- Carries two fans that blow up into a heat sink in a servo drive, and keeps fingers out of them from below (IP20).
- Datum: x from the chassis wall outward, y from the midpoint between the fans, z up from the fans' undersides.
- Fans: 38 mm square, 28 mm high, 46 g each, centred at x = 19.5, y = ±32. Their holes are on a 30 mm square and take 4.2 mm tapping screws from below.
- Wall: two M3 holes at y = ±6, z = 6.5. The rim of a cable grommet starts at z = 11.1 above them.
- A side cover stands at x = 39. A screwdriver passes underneath, so nothing may hang lower than z = -6.
- The fans draw their air through this part. Allow for 5 g in transport.
- 3,000 a year.

One bent sheet does both jobs: a floor under the fans and a tab on the wall. At 3,000 a year, laser and brake need no tool. Galvanised steel needs no paint.

The fans leave 26 mm between them, so a 21 mm tab folds up there and ends at z = 10.5, just under the grommet. Reliefs beside it keep the bend from tearing the floor.

The sheet is 1.5 mm. Two fans at 5 g weigh 4.5 N, 19.5 mm from the wall; on the tab's 21 mm width that is about 11 MPa. With the screw heads, the holder reaches 5 mm below the fans.

Five slots under each fan are 5 mm wide at 7 mm pitch. They stop a 12 mm test finger and leave only 2 mm bars in the air's way. The slots shorten towards the fan's edge, following its round opening. The 4.5 mm holes pass the tapping screws freely.

The model, in OpenSCAD:

```openscad
/* Fan holder, in the drive's own axes: the chassis wall is at x = 40.5 and outward is toward smaller x;
   the midpoint between the fans is at y = 90, and their undersides are at z = 14. */

$fn = 96;
eps = 0.01;

WALL_L = 40.5;
FAN = 38;
FAN_HOLES = 30;
FAN_X = 21;
FAN_Y = [58, 122];
FAN_Z = 14;
HOLDER_T = 1.5;
HOLDER_SCREWS = [[84, 20.5], [96, 20.5]];

function span(middle, length) = [middle - length / 2, middle + length / 2];

function arc(centre, r, from, to, steps = 24) =
    [for (i = [0:steps]) let (a = from + (to - from) * i / steps) centre + r * [cos(a), sin(a)]];

HOLDER_CORNERS = [[2, FAN_Z - HOLDER_T], [WALL_L, FAN_Z - HOLDER_T], [WALL_L, HOLDER_SCREWS[0][1] + 4]];
HOLDER_Y = [FAN_Y[0] - FAN / 2 - 1, FAN_Y[1] + FAN / 2 + 1];
HOLDER_MIDDLE = (FAN_Y[0] + FAN_Y[1]) / 2;
HOLDER_TAB = span(HOLDER_MIDDLE, 21);

// Sheet of thickness t to the left of a line of outer corners that turns up from +x, bent at inside radius r.
module bent_section(points, t, r) {
    centre = points[1] + [-(r + t), r + t];
    polygon(concat(
        [points[0]],
        arc(centre, r + t, -90, 0),
        [points[2], points[2] - [t, 0]],
        arc(centre, r, 0, -90),
        [points[0] + [0, t]]
    ));
}

module slot(length, width) {
    hull()
        for (s = [-1, 1])
            translate([s * (length - width) / 2, 0])
                circle(d = width);
}

// The fans' floor, with a finger guard of slots under each.
module holder_floor() {
    difference() {
        translate([HOLDER_CORNERS[0][0], HOLDER_Y[0]])
            offset(r = 2) offset(delta = -2)
                square([WALL_L - 0.5 - HOLDER_CORNERS[0][0], HOLDER_Y[1] - HOLDER_Y[0]]);
        translate([WALL_L, HOLDER_MIDDLE])
            square([9, HOLDER_TAB[1] - HOLDER_TAB[0] + 3.2], center = true);
        for (y = FAN_Y) {
            for (s = [[-14, 18], [-7, 30], [0, 33], [7, 30], [14, 18]])
                translate([FAN_X, y + s[0]])
                    slot(s[1], 5);
            for (sx = [-1, 1], sy = [-1, 1])
                translate([FAN_X + sx * FAN_HOLES / 2, y + sy * FAN_HOLES / 2])
                    circle(r = 2.25);
        }
    }
}

difference() {
    union() {
        translate([0, 0, FAN_Z - HOLDER_T])
            linear_extrude(height = HOLDER_T)
                holder_floor();
        translate([0, HOLDER_TAB[1], 0])
            rotate([90, 0, 0])
                linear_extrude(height = HOLDER_TAB[1] - HOLDER_TAB[0])
                    bent_section(HOLDER_CORNERS, HOLDER_T, HOLDER_T);
    }
    for (p = HOLDER_SCREWS)
        translate([WALL_L - HOLDER_T - eps, p[0], p[1]])
            rotate([0, 90, 0])
                cylinder(d = 3.4, h = HOLDER_T + 2 * eps);
}
```
